Two of these join the seat of a patient lift to its lever and to the link that keeps it level. The seat's post stands in a vertical 38 mm tube, whose axis is 55 mm behind the lever's pin and which spans from 74 mm below that pin to 1 mm above it. The lever's 12 mm pin turns in bushes 14 mm outside, with 6 mm of length to be held and a 1 mm flange. The level link's 10 mm pin lies 22 mm behind and 64 mm below the first. That link is 12 mm thick and runs between the pair, while the lever's two plates stand 28 mm apart outside them. The seat carries 1,200 N, at worst 117 mm ahead of the lever's pin, which puts up to 2.9 kN into the link. 300 a year.

Everything must fit across 28 mm: the 12 mm link with play, two ears and two bush flanges. Ears of 6 mm set 13 mm apart make 25 mm, and the flanges bring it to 27, so 0.5 mm is left on each side. Six millimetres is also the length that the bush needs.

The ear is a laser-cut S235 plate. Its straight rear edge, 69 mm long, is welded to the tube where a pair 13 mm apart meets the round. From there it tapers round the two pins, with at least 4.5 mm of metal about each hole.

Stress is low. Half of 2.9 kN on a 10 mm pin in 6 mm plate is 24 MPa of bearing pressure. Alignment matters more, so the pair is reamed in line after welding, to 14 mm for the bushes and 10.1 mm for the link's pin.

CAD program (CadQuery, mm):

```python
"""Seat ear. About the lever's rear pin."""

import math
import cadquery as cq

SEAT_PIN, LINK_DROP = (605, 726), (22, -64)  # lever and level link are the long sides of a parallelogram, which keeps the saddle level
PIN = 10
PIVOT_BUSH = 14
LEVER_PLATE = 6
EAR_GAP = 13
SEAT_Y = 660
SEAT_SOCKET = 38
SEAT_SOCKET_Z = (652, 727)


def beside_tube(d):
    """How far from a tube's axis it meets a pair of ears."""
    return math.sqrt(d ** 2 - EAR_GAP ** 2) / 2


rear, (low, high) = SEAT_Y - SEAT_PIN[0] - beside_tube(SEAT_SOCKET), [z - SEAT_PIN[1] for z in SEAT_SOCKET_Z]
ear = (
    cq.Workplane("XY")
    .polyline([(rear, low + 2), (rear, high - 4), (-25, 26), (14, -81)])
    .close()
    .extrude(LEVER_PLATE)
    .edges("|Z").edges("<X").fillet(15)
    .edges("|Z").edges("<Y").fillet(10)
    .faces(">Z").workplane(origin=(0, 0, 0))
    .hole(PIVOT_BUSH)
    .pushPoints([LINK_DROP])
    .hole(PIN + 0.1)
)

result = ear
```
